Behind the return mechanism of a pedal-operated switch, a plate must shut the housing and locate the first contact deck. Distances run forward from the housing's rim; X is to the side, Y up, from the shaft's axis.
- Housing recess: 2.5 mm deep, 64.2 mm diameter, with flats 62.2 mm apart at left and right.
- Two spring-loaded slides run against the plate's front.
- The return wheel's 14 mm hub passes through the centre and must not touch.
- Two 4.9 mm insulating sleeves pass at X ±18.
- The deck behind has two holes, 3.7 mm wide and 2.5 deep, at X ±12.5, Y 11.
- Two loose M4 nuts lie in hexagonal pockets 7.15 mm across flats, at X ±27.5, rear faces 21.3 mm forward. They must stay there when a screw is pushed in from the front; screw tips need room behind them.
- Live contacts lie behind: flame-retardant insulation.
- 60,000 a year.

One moulding can do all three jobs: cover, locator and nut keeper. I take flame-retardant PA6, parted at the rear face.

The plate is 2.5 mm thick, so it lies flush with the rim and the deck clamps it in. It has 0.2 mm of room all round.

From its front, two tubes reach 18.5 mm into the nut pockets and end 0.3 mm short of the nuts. A nut pushed by a screw can't leave its hexagon, and the screw's tip runs on into the tube's bore, 4.4 mm wide at its narrowest. The tubes are 6.6 mm across at the plate and taper with the draft.

Two spigots, 3.4 mm wide and 2 high, enter the deck's holes with 0.15 mm of play a side. The centre hole is 15 mm, half a millimetre clear of the hub all round, because the wheel has its bearing elsewhere. The sleeves pass through 5.2 mm holes.

CAD program (CadQuery, mm):

```python
"""Closing plate. Shuts the return mechanism in and locates the first deck. Its two tubes keep the mounting nuts in their pockets.
Z = 0 lies at the housing's rim, and Z runs to the rear, so what lies forward of the rim has negative Z."""

import cadquery as cq

RADIUS, FLAT = 34.5, 33.5
HOUSING = 27.5
PLATE = 2.5  # closing plate, sunk in the housing
WALL = 2.4
FACE_WALL = 3
DRAFT = 0.8
PLAY = 0.15  # a side, between mouldings
TIE_SPACING = 36
BOLT_HOLE = 4.4
SLEEVE_HOLE = 5.2
MOUNT_SPACING = 55  # two M4 screws from the machine's bracket, into captive nuts
SPIGOT_AT, SPIGOT_D, SPIGOT_H = (12.5, 11), 3.4, 2
HUB_R = 7
NUT_AF = 7
NUT = 3.2
TIES = [(TIE_SPACING / 2, 0), (-TIE_SPACING / 2, 0)]
MOUNTS = [(MOUNT_SPACING / 2, 0), (-MOUNT_SPACING / 2, 0)]
SPIGOTS = [(side * SPIGOT_AT[0], SPIGOT_AT[1]) for side in (1, -1)]


def flatted(height, inset=0):
    """Body with the outline of the front housing, or of what lies inside it, narrowing by the draft."""
    flats = cq.Workplane("XY").rect(2 * (FLAT - inset), 3 * RADIUS).extrude(height, taper=DRAFT)
    return cq.Workplane("XY").circle(RADIUS - inset).extrude(height, taper=DRAFT).intersect(flats)


tube_height = PLATE + FACE_WALL + NUT + 2 * PLAY - HOUSING
tube_base = cq.Workplane("XY", origin=(0, 0, -PLATE)).pushPoints(MOUNTS)
bores = tube_base.circle(BOLT_HOLE / 2).extrude(tube_height, taper=-DRAFT)
tubes = tube_base.circle(NUT_AF / 2 - 0.2).extrude(tube_height, taper=DRAFT).cut(bores)

spigots = cq.Workplane("XY").pushPoints(SPIGOTS).circle(SPIGOT_D / 2).extrude(SPIGOT_H)

result = (
    flatted(-PLATE, WALL + 0.2)
    .union(tubes)
    .union(spigots)
    .pushPoints(TIES)
    .hole(SLEEVE_HOLE)
    .pushPoints([(0, 0)])
    .hole(2 * (HUB_R + 0.5))  # the wheel runs in the deck behind
)
```
